- Purpose: hold the moving end of an energy chain beside a lift carriage, which is too narrow to take it.
- Datum: the carriage's right edge at mid-height, on its front face.
- Carriage: two M4 threads, 8 deep, 24 inboard of the edge and 10 above and below the middle.
- Chain end: 36 wide and 24 high, its back parallel to the carriage's face and its middle 8 outboard of the edge. Two M4 screws come through it from the front, 13 to either side of its middle.
- Keep reachable: the carriage's guide screws, in 8 mm counterbores whose nearest rows are 27 above and below the middle.
- Room: a bracket's side stands 43 inboard of the edge, and a frame plate 61 outboard.
- Load: the 85 g chain with its cables and hoses, carried up and down 360 mm at 100 mm/s.
- Dry indoor air. Yearly need: 200.

The chain's end overhangs the carriage by 26 mm, and one of its two screws falls over the carriage itself, 5 mm inboard of the edge. A nut would have no room there. So the plate carries the threads, and both screws are tightened from the front.

That favours steel: 3 mm gives an M4 thread about four turns (3 / 0.7), enough for a light chain. The sheet comes galvanised, so it needs no coat afterwards. The piece is flat, cut by laser and then tapped.

It measures 61 x 36 mm. Of its length, 32 mm lies on the carriage and 29 mm stands out, 3 mm past the chain's end. The height is held to 36 mm by the guide screws: their counterbores begin 27 - 4 = 23 mm from the middle, and the plate's edge stops at 18, so they stay open with 5 mm to spare.

CAD program (CadQuery, mm):

```python
"""Chain plate. Carries the moving end of the energy chain beside the carriage.

x counts from the carriage's middle: its right edge, the brief's datum, lies at x = 104.
y = 0 is the carriage's front face, with the plate on its -y side, and z = 0 is mid-height.
"""

import cadquery as cq

MOUNT_T = 3
CLEARANCE = {2.5: 2.9, 3: 3.4, 4: 4.5, 5: 5.5, 6: 6.6, 8: 9}

CHAIN_X = 112
CHAIN_W = 36
CHAIN_END_SCREW_X = 13
CHAIN_PLATE_SCREWS = [(80, -10), (80, 10)]

inner, height, corner_r = 72, 36, 3
outer = CHAIN_X + CHAIN_W / 2 + corner_r

plate = (
    cq.Workplane("XZ")
    .moveTo((inner + outer) / 2, 0)
    .rect(outer - inner, height)
    .extrude(MOUNT_T)
    .edges("|Y")
    .fillet(corner_r)
)

# Clearance holes for M screws
screw_holes = (
    cq.Workplane("XZ")
    .pushPoints(CHAIN_PLATE_SCREWS)
    .circle(CLEARANCE[4] / 2)
    .extrude(MOUNT_T)
)

# M threads that run out into the open
chain_threads = (
    cq.Workplane("XZ")
    .pushPoints([(CHAIN_X - CHAIN_END_SCREW_X, 0), (CHAIN_X + CHAIN_END_SCREW_X, 0)])
    .circle(4 / 2)
    .extrude(MOUNT_T)
)

result = plate.cut(screw_holes).cut(chain_threads)
```
